Rubber guards hang at the front and rear of a slope mower to stop thrown stones. Something must press their upper edge evenly against the steel behind, so that the rubber doesn't tear out at its bolts.

- Rubber: 4 mm thick. Its top edge is 14 mm above the bolt line. At the rear there are five pieces, 100 mm wide with 4 mm gaps; at the front one piece, 563 mm wide.
- Ten M6 bolts in one level row, at 28, 76, 132, 180 and 236 mm to each side of the centre.
- One design for both rows: 600 a year.
- Stones, mud and wet grass; the rubber is replaced as it wears.

A plain bar spreads the bolts' grip over the rubber. I laser cut it from 1.9 mm sheet steel, with its ten holes in the same cut, and powder coat it.

It is 28 mm wide, centred on the bolts, so its top lies level with the rubber's edge and it grips 14 mm below the bolt line as well. The longest distance between bolts is 56 mm, short enough for thin sheet to keep its pressure.

The length is 502 mm, which leaves 15 mm beyond the last holes. It grips all five rear pieces and ends 7 mm short of the outermost edges; the front piece runs 30.5 mm past it at each end. The 6.6 mm holes give the M6 bolts some play, and 2 mm corner radii spare the rubber. The bar is symmetrical and can't be fitted the wrong way round.

CAD program (FreeCAD, mm):

```python
"""Flap strip. Clamps the five rear rubbers, or the single front one.
Drawn lying flat: x is up on the mower, y runs along the row of bolts, and the rubber lies under z = 0."""

import FreeCAD as App
import Part
from FreeCAD import Vector

RIGHT, LEFT = SIDES = (-1, 1)
SHEET = 1.9
CLEAR = {3: 3.4, 4: 4.5, 5: 5.5, 6: 6.6, 8: 9, 10: 11, 12: 13.5}  # clearance holes
FLAP_YS = (-208, -104, 0, 104, 208)
FLAP_HEM = 14
FLAP_HOLE_PITCH = 56
FLAP_STRIP_L = 502
FLAP_BOLT_YS = [y + way * FLAP_HOLE_PITCH / 2 for y in FLAP_YS for way in SIDES]

bar = Part.makeBox(2 * FLAP_HEM, FLAP_STRIP_L, SHEET, Vector(-FLAP_HEM, -FLAP_STRIP_L / 2, 0))
corners = [e for e in bar.Edges if abs(e.CenterOfMass.z - SHEET / 2) < 0.01]
bar = bar.makeFillet(2, corners)
holes = [Part.makeCylinder(CLEAR[6] / 2, SHEET + 2, Vector(0, y, -1)) for y in FLAP_BOLT_YS]
bar = bar.cut(holes)

result = bar
Part.show(result)
```
